Four flat motor cables, each 10 × 2.5 mm, wind like a clock spring in a 166 mm chamber at a robot's elbow. Design the hub at their centre. It turns ±200° with the forearm, at up to 400°/s.

Put z = 0 on the steel sleeve that carries it. The sleeve has three M4 threads at 33 mm radius, at 150°, 225° and 300°. It also has a slot 46 mm deep, open to its 54 mm bore, which spans ±40° and reaches out to 36 mm radius. Behind the hub, at z = −23.2, an 80 mm flange clamps it; that flange's 56 mm neck runs through the middle.

The cables wind inward clockwise, seen from the sleeve. They arrive two wide and two thick, and may bend to 10 mm radius. A rubber block, 8.8 by 12 mm, must grip them. They go on as round leads of 5.5 and 4.5 mm, bent at three diameters, through the slot, whose edges are sharp. 300 a year.

The hub is a drum, 80 mm across and 23.2 mm long, full of curved ways. A mould would be too dear for 300 a year, and milling cannot easily make the thin liner, so I print it in PA12 powder and tumble it smooth.

The cables enter from the rim over a lip of 12 mm radius, into a way 21.5 mm deep that takes two 10 mm widths side by side. It leads to a pocket 8.2 mm wide, which squeezes the rubber block by 0.6 mm and so holds the cables. Behind that a curved bay gives the round leads room to turn towards the slot.

A tongue with 1.3 mm walls runs 46 mm into the sleeve's slot, with 0.2 mm of play, and keeps the leads off the steel edges. The 56.4 mm bore clears the neck by 0.2 mm. Three plain holes let the flange's screws pass through to the sleeve, so the hub needs no threads.

The part in OpenSCAD (millimetres):

```openscad
// Ribbon hub.

$fn = 180;
eps = 0.01;

THIN_GASKET_GAP = 1.2;
M4_CLEAR = 4.5;

function polar(r, angle) = [r * cos(angle), r * sin(angle)];

HEAD_REAR = 78;
J4_SEAL_X = 100;
PIPE_NECK = 56;
REAR_COVER_THICK = 5;
PIPE_REAR = HEAD_REAR - THIN_GASKET_GAP - REAR_COVER_THICK;
REEL_D = 80;
REEL_LONG = J4_SEAL_X - PIPE_REAR - REAR_COVER_THICK;
REEL_ROOM = 21.5;
REEL_BOLTS = [for (angle = [150, 225, 300]) polar(33, angle)];
GRIP_R = 33.5;
GRIP_ANGLE = 85;
GRIP_THICK = 8.2;
GRIP_LONG = 12;
WAY_R = 36;
WAY_HALF = 40;
WAY_PLAY = 0.2;
LINER = 1.3;

// Outlines: corners [u, v] or [u, v, radius]
CABLE_WAY = [
    [WAY_R / cos(WAY_HALF - 10), 0, WAY_R],
    [each polar(WAY_R / cos(10), WAY_HALF), 5.2],
    polar(20, WAY_HALF),
    polar(20, -WAY_HALF),
    [each polar(WAY_R / cos(10), -WAY_HALF), 5.2]
];
// from the rim to the grip, with its two lips
RIBBON_WAY = [
    [GRIP_R - 3, 0],
    [GRIP_R + 3, 0],
    [GRIP_R + 3, 12, 1.4],
    [45, 12],
    [45, 44],
    [10, 44],
    [GRIP_R - 3, 25.5, 12]
];
// from the grip to the way
TAIL_BAY = [
    [20, -GRIP_LONG / 2],
    [GRIP_R - GRIP_THICK / 2, -GRIP_LONG / 2],
    [GRIP_R, -GRIP_LONG / 2 + eps],  // runs into the grip
    [GRIP_R + 3.1, -GRIP_LONG / 2 + eps],
    [GRIP_R + 3.1, -16.5, 18],
    polar(WAY_R - WAY_PLAY - LINER, -65),
    polar(20, -65)
];
J4_SLEEVE_LONG = 46;

function xy(c) = [c[0], c[1]];
function unit(v) = v / norm(v);

// The arc that rounds a corner, given the unit ways to the corners before and after it
function rounded(point, r, back, ahead) =
    let (
        half = acos(back * ahead) / 2,
        centre = point + unit(back + ahead) * r / sin(half),
        start = point + back * r / tan(half) - centre,
        from = atan2(start[1], start[0]),
        sweep = (180 - 2 * half) * sign(cross(ahead, back)),
        steps = ceil($fn * abs(sweep) / 360)
    )
    [for (i = [0 : steps]) centre + polar(r, from + sweep * i / steps)];

module outline(corners) {
    n = len(corners);
    polygon([
        for (k = [0 : n - 1])
            let (
                c = corners[k],
                point = xy(c),
                back = unit(xy(corners[(k + n - 1) % n]) - point),
                ahead = unit(xy(corners[(k + 1) % n]) - point)
            )
            each (len(c) > 2 ? rounded(point, c[2], back, ahead) : [point])
    ]);
}

module reel() {
    difference() {
        translate([0, 0, -REEL_LONG])
            cylinder(d = REEL_D, h = REEL_LONG);

        rotate(GRIP_ANGLE) {
            for (corners = [RIBBON_WAY, TAIL_BAY])
                translate([0, 0, -REEL_ROOM])
                    linear_extrude(REEL_ROOM + eps)
                        outline(corners);

            translate([GRIP_R - GRIP_THICK / 2, -GRIP_LONG / 2, -REEL_LONG - eps])
                cube([GRIP_THICK, GRIP_LONG, REEL_LONG + 2 * eps]);
        }
    }
}

// z = 0 lies on the J4 sleeve.
module ribbon_hub() {
    bore = PIPE_NECK / 2 + WAY_PLAY;

    difference() {
        union() {
            reel();
            linear_extrude(J4_SLEEVE_LONG)
                offset(delta = -WAY_PLAY)
                    outline(CABLE_WAY);
        }

        translate([0, 0, -REEL_ROOM])
            linear_extrude(REEL_ROOM + J4_SLEEVE_LONG + eps)
                offset(delta = -WAY_PLAY - LINER)
                    outline(CABLE_WAY);

        cylinder(r = bore, h = 2 * J4_SLEEVE_LONG + 2 * eps, center = true);

        for (about = REEL_BOLTS)
            translate([about[0], about[1], -REEL_LONG - eps])
                cylinder(d = M4_CLEAR + 0.1, h = REEL_LONG + 2 * eps);
    }
}

ribbon_hub();
```
